An upright wall separates the loading space of a laboratory instrument from the fluorescence scanner behind it, and keeps hands and light away from the optics. It stands between side frames with inner faces at x ±200.5 and tops at z 470.5, which offer M4 threads at y 192, z 245 and 445 (x from the centre, y from the front, z from the bench). The scanner sweeps sideways with its nearest part at y 212; below, chip carriers up to z 212.5 pass through, and a deck has side rims up to z 220; above the frames, cover flanges reach in to x ±196 and the roof's underside lies at z 495.5; the wall carries no load but its own weight, is reached through the open door for wiping with 70% ethanol, and is needed 100 times a year.

The task is a screen as large as its neighbours allow. It is one 1.5 mm sheet of 5052-H32 aluminium, laser-cut, bent and anodised black; this alloy bears the tight 1.5 mm bend radius.

The lower edge is at z 221. That clears the deck's rims by 1 mm and the passing carriers by 8.5 mm. Above the side frames the sheet narrows from 400.4 to 390 mm, to pass between the cover flanges with 1 mm on each side, and goes on to 1 mm below the roof. Ending at the frames' tops would leave a 25 mm slit for light. Above each cover flange, a corner about 23 mm wide and high still stays open between the sheet and the roof's side at x ±218.5. Light can pass there and through the carriers' gap below, so the scanner works only with the door shut. The open corners miss the task, as the neighbours leave room there: from z 477 up, the sheet must widen to 435 mm, 1 mm short of the roof's side at each end, with its upper corners rounded to 20 mm to follow the roof. The 5 mm then left above the cover flanges, whose tops lie at z 472, lets the covers slip in beneath, as they are fitted after the wall and lifted 3.2 mm over their pins.

Both side flanges point forward, to the frames' threads at y 192. As built, 7.5 mm stays free between wall and scanner. The flanges stiffen the upright edges and take two M4 screws each, through 5 mm holes. A play of 0.3 mm per side lets the wall slide in from above.

The model, in OpenSCAD:

```openscad
// Bulkhead. x and z are as in the brief; y = 0 is the wall's front face, 203 mm behind the instrument's front.

$fn = 96;

HALF = 220;
TOP = 497;
EAVE = 472;
SHEET = 1.5;
BEND_R = 1.5;
FLANGE = 24;
FRAME_T = 8;
COVER_POST = 10;
FRAME_OUT = HALF - SHEET - COVER_POST;
FRAME_X = FRAME_OUT - FRAME_T;
PANEL_X = FRAME_X - 0.3;  // bent panels slide in with play, and their flanges spring out to the frames
FRAME_TOP = EAVE - SHEET;
DECK_Z = 200;
BULKHEAD_Y = 203;
BULKHEAD_SCREWS = [[192, 245], [192, 445]];
eps = 0.01;

// Area within a bend of radius r, down to y = low
module bend_area(r, low) {
    x = PANEL_X - SHEET - BEND_R;
    hull() {
        for (s = [-1, 1])
            translate([s * x, -BEND_R]) circle(r);
        translate([-x - r, low]) square([2 * (x + r), -BEND_R - low]);
    }
}

module folded(low, height) {
    linear_extrude(height)
        difference() {
            bend_area(BEND_R + SHEET, low);
            bend_area(BEND_R, low - 1);
        }
}

// It keeps hands and light from the scanner
difference() {
    union() {
        translate([0, 0, DECK_Z + 21])
            folded(-19, FRAME_TOP - 1 - (DECK_Z + 21));
        translate([FLANGE + 1 - HALF, 0, FRAME_TOP - 1 - eps])
            cube([2 * (HALF - FLANGE - 1), SHEET, TOP - SHEET - FRAME_TOP + eps]);
    }
    // Screw holes through both flanges
    for (p = BULKHEAD_SCREWS)
        translate([0, p[0] - BULKHEAD_Y, p[1]])
            rotate([0, 90, 0])
                cylinder(d = 5, h = 2 * PANEL_X + 2, center = true);
}
```
